Each arm of a spraying drone folds sideways by hand at mid-length. Design the fixed half of that joint. The origin is where the arm's axis crosses the joint's face; X points outward, Z up; sizes in mm.
- Inboard, a 28 mm tube ends at X = -10. A 3 mm key screw enters it from +Y at X = -28 and stops it turning.
- The moving half has two lugs, 10 high and rounded to 5.5 radius, centred at Y = ±26, Z = 0. Between them its 32 mm round face, with a 20 mm hole, meets this part at X = 0.
- It turns about a 5 mm pin at Y = -26, whose 7 mm head slides in from above. Springs below pull the pin down.
- At Y = +26 an M5 x 0.8 hand screw locks it; its 7 mm collar presses on the lug from above.
- A cable in a 20 mm bush passes along the axis.
- Load: 85 N upward, 310 beyond the joint.
- 1,200 a year, outdoors.

The load is 85 N x 0.31 m = 26 N m, and it tries to bend the arm upward. I let the round faces meet above the lugs, about 13 mm over the pins' middle. The pins then share 2.0 kN, 1 kN each, in double shear.

The slot is 10.2 mm high for the 10 mm lugs, and the collar takes up the 0.2 mm by pressing the lug onto the lower cheek. Upper cheeks are bored 7.1 mm for the collar and pin head. That leaves 3.9 x 4.8 mm of metal, at 27 MPa under half a pin's load. The lower cheek is 5 mm high and holds the M5 thread.

Inboard, a slit sleeve with a 28.1 mm bore grips the tube by two M3 screws, and a ridge opposite the slit takes the key. I mill it from 6061-T6 in three set-ups, since bores and slot lie in different directions.

The model, in OpenSCAD:

```openscad
// Knuckle fork.

$fn = 96;
eps = 0.01;

M3_CLEAR = 3.4;
TUBE_SLIP = 0.1;  // play of a drawn tube in a clamp that is still open
LEAD_IN = 0.8;
PIN_LEAD_IN = 0.3;
PIN_D = 3;
SLIT = 1;
ARM_D = 28;
ARM_SEAT = ARM_D + TUBE_SLIP;
SLEEVE_R = 16;
EAR_Y = 19;
EAR_R = 5;
PINCH_Y = 19.5;
PINCH_SEAT = 4;
PINCH_BORE = 6;
// a ridge across from the slit takes the key screw, which keeps the rotor upright
KEY_Y = 19;
KEY_FLAT = 5;
KEY_CORNER = 1.5;
KNUCKLE_L = 46;
KNUCKLE_HEAD = 12;
KNUCKLE_WEB = 10;
KNUCKLE_WAY = 20;
KNUCKLE_PINCH = [26, 39];
KNUCKLE_KEY = 28;
LUG_Y = 26;
LUG_R = 5.5;
LUG_GAP = 0.3;
FORK_H = 20;
TONGUE_H = 10;
TONGUE_PLAY = 0.2;
LUG_FILLET = 3.5;
HINGE_D = 5;
HINGE_RUN = 5.05;
LOCK_COLLAR = 7;
COLLAR_RUN = LOCK_COLLAR + 0.1;
// the slitting saw, and how far past the sleeve's mouth its arbor goes
SAW_R = 20;
SLIT_RUN = 15;
SAW_Y = 1.5 - SAW_R - ARM_D / 2;

// Upright holes: through, or so deep below z.
module holes(points, d, depth = 0, z = 0) {
    for (p = points)
        if (depth > 0)
            translate([p[0], p[1], z - depth]) cylinder(h = depth + eps, d = d);
        else
            translate([p[0], p[1], 0]) cylinder(h = 4 * SLEEVE_R, d = d, center = true);
}

// Chamfers a bore; the mouth's Z points into it.
module lead_in(d, size = LEAD_IN) {
    translate([0, 0, -eps])
        cylinder(h = size + eps, r1 = d / 2 + size + eps, r2 = d / 2);
}

// Rounds the inner corners of a profile.
module fillet_inner(r) {
    offset(r = -r) offset(delta = r) children();
}

// Extrudes a YZ section along X.
module extrude_x(from, to) {
    translate([from, 0, 0]) rotate([90, 0, 90])
        linear_extrude(height = to - from) children();
}

// The outside of a pinch sleeve along X, with its ear and its ridge.
module sleeve() {
    extrude_x(-KNUCKLE_L, -KNUCKLE_HEAD)
        hull() {
            circle(SLEEVE_R);
            translate([-EAR_Y, 0]) circle(EAR_R);
            for (s = [-1, 1])
                translate([KEY_Y - KEY_CORNER, s * KEY_FLAT / 2]) circle(KEY_CORNER);
        }
}

// Bore, slit and screw holes of that sleeve.
module pinch() {
    points = [for (x = KNUCKLE_PINCH) [-x, -PINCH_Y]];
    translate([-KNUCKLE_L, 0, 0]) rotate([0, 90, 0]) {
        translate([0, 0, -eps])
            cylinder(h = KNUCKLE_L - KNUCKLE_WEB + eps, d = ARM_SEAT);
        lead_in(ARM_SEAT);
    }
    linear_extrude(height = SLIT, center = true)
        hull()
            for (x = [-SAW_R, SLIT_RUN])
                translate([x - KNUCKLE_L, SAW_Y]) circle(SAW_R);
    holes(points, 3);
    holes(points, M3_CLEAR, SLEEVE_R, SLEEVE_R);
    holes(points, PINCH_BORE, SLEEVE_R - PINCH_SEAT, SLEEVE_R);
    translate([-KNUCKLE_KEY, 0, 0]) rotate([-90, 0, 0])
        cylinder(h = KEY_Y + eps, d = PIN_D);
}

// A knuckle's section: the sleeve's circle with a wing to each side.
module winged(height) {
    fillet_inner(LUG_FILLET) {
        circle(SLEEVE_R);
        square([2 * (LUG_Y + LUG_R + eps), height], center = true);
    }
}

// A knuckle from above: its two lugs stand out beyond the joint's face.
module lug_plan() {
    fillet_inner(LUG_FILLET) {
        translate([-KNUCKLE_L, -LUG_Y - LUG_R])
            square([KNUCKLE_L, 2 * (LUG_Y + LUG_R)]);
        for (y = [-LUG_Y, LUG_Y])
            translate([0, y]) circle(LUG_R);
    }
}

module knuckle() {
    difference() {
        union() {
            intersection() {
                union() {
                    extrude_x(-KNUCKLE_HEAD, 0) winged(FORK_H);
                    extrude_x(-1, LUG_R + eps)
                        square([2 * (LUG_Y + LUG_R + eps), FORK_H], center = true);
                }
                linear_extrude(height = 2 * (SLEEVE_R + 1), center = true) lug_plan();
            }
            sleeve();
        }
        pinch();
        rotate([0, 90, 0])
            cylinder(h = 2 * KNUCKLE_L, d = KNUCKLE_WAY, center = true);
        rotate([0, -90, 0]) lead_in(KNUCKLE_WAY);
    }
}

difference() {
    knuckle();
    // the tongue lies on the lower cheeks
    translate([-LUG_R - LUG_GAP, -2 * LUG_Y, -TONGUE_H / 2])
        cube([2 * (LUG_R + LUG_GAP), 4 * LUG_Y, TONGUE_H + TONGUE_PLAY]);
    holes([[0, -LUG_Y]], HINGE_RUN);
    holes([[0, LUG_Y]], HINGE_D);  // M5 in the lower cheek
    holes([[0, LUG_Y], [0, -LUG_Y]], COLLAR_RUN, FORK_H / 2, FORK_H / 2);
    for (y = [LUG_Y, -LUG_Y])
        translate([0, y, FORK_H / 2]) rotate([180, 0, 0])
            lead_in(COLLAR_RUN, PIN_LEAD_IN);
}
```
